A crane's hoist hangs from a headed vertical pin that turns as its trolley goes round a bend. The pin needs a bearing that takes both its weight and its turning.

- Seat: a 38 mm bore through a steel block 50 mm thick. The bearing is pressed in from the top, which is the datum.
- Pin: 29.86 mm across, with a head 52 mm across and 14 mm high that rests on the bearing.
- The track's underside lies 25 mm above the datum, and the head must stay clear of it.
- Two stop pins stand on the block; nothing may reach further than 31 mm from the axis.
- Load 6.9 kN downward. Slow turning, up to 28° each way.
- Yearly need: 24.

A slow swing under a steady thrust suits a plain bearing, and a ball thrust bearing would take height that isn't there. Phosphor bronze is turned from cored bar, so little is lost from the bore.

The flange is the thrust face. At 56 mm across it carries the whole 52 mm head and still clears the stop pins by 3 mm. Over about 1,300 mm² the load presses with 5 MPa. Its 5 mm of height, with the head's 14, leaves 6 mm under the track.

The sleeve runs through the full 50 mm of the block, which guides the pin over its longest length. It is turned to 38.08 mm, so it is 0.08 tight in its seat. Pressing closes the 30 mm bore by about 0.07 mm, and half of the pin's 0.14 mm of play remains.

The model, in CadQuery:

```python
"""Swivel bush."""

import cadquery as cq

YOKE_H = 50
SWIVEL_D = 30
SWIVEL_BUSH = (38, 56, 5)  # outside, flange, flange's height

outside, flange, high = SWIVEL_BUSH
edge = 0.5

bush = (
    cq.Workplane("XY", origin=(0, 0, -YOKE_H))
    .circle((outside + 0.08) / 2)
    .extrude(YOKE_H)
    .faces(">Z")
    .workplane()
    .circle(flange / 2)
    .extrude(high)
    .faces(">Z")
    .workplane()
    .hole(SWIVEL_D)
)

# outer corners get a chamfer, the corner under the flange stays sharp
result = (
    bush.edges("%CIRCLE")
    .filter(lambda e: abs(e.Center().z) > 0.01 or e.radius() > flange / 2 - 0.01)
    .chamfer(edge)
)
```
